A delivery robot stands on four swivel castors that wear out and are changed from below with its covers on. Each castor needs a firm seat on the welded steelwork.

- Castor: top plate 48 x 76 x 4 mm, four 6.6 mm holes at ±14 and ±28 mm from the swivel axis, M6 screws from below.
- Two of the seats hang under the lower edge of an 8 mm upright plate, which runs along the 76 mm side from 22 to 30 mm beside the swivel axis, on the left for one and on the right for the other. The other two lie flat under 3 mm sheet, which has a 6.6 mm hole over each screw, so that a tap can run through. All stay on for good.
- Load: 600 N upwards at the wheel, which trails 22 mm from the axis in any direction.
- One piece should serve all four places, 1,600 a year.

Under the upright plate the seat is a cantilever. With the castor trailing outwards, the load is 22 + 22 = 44 mm from that plate. A 7.94 mm mild steel blank, 76 mm long, then sees 600 x 44 / (76 x 7.94² / 6) = 33 MPa. The same thickness holds 6 mm of M6 thread, so the screws need no nuts above.

The width is 64 mm where the castor's own plate is 48. That carries the pad 2 mm past the upright plate's far face, so it can be welded along both sides. Outline and hole pattern are symmetrical, so one laser-cut blank fits left, right and the flat seats.

The four threads are cut after welding, from the side on which the castor sits.

CAD program (CadQuery, mm):

```python
"""Castor pad. A castor is screwed to it from below, and so is changed with the covers on."""

import cadquery as cq

PLATE_T = 7.94
CASTOR_PLATE_L = 76
CASTOR_SCREW_X = 14
CASTOR_SCREW_Y = 28
CASTOR_PAD_W, CASTOR_PAD_R = 64, 3

result = (
    cq.Workplane("XY")
    .box(CASTOR_PAD_W, CASTOR_PLATE_L, PLATE_T, centered=(True, True, False))
    .edges("|Z")
    .fillet(CASTOR_PAD_R)
    .faces(">Z")
    .workplane(origin=(0, 0, PLATE_T))
    .rarray(2 * CASTOR_SCREW_X, 2 * CASTOR_SCREW_Y, 2, 2)
    .hole(6)
)
```
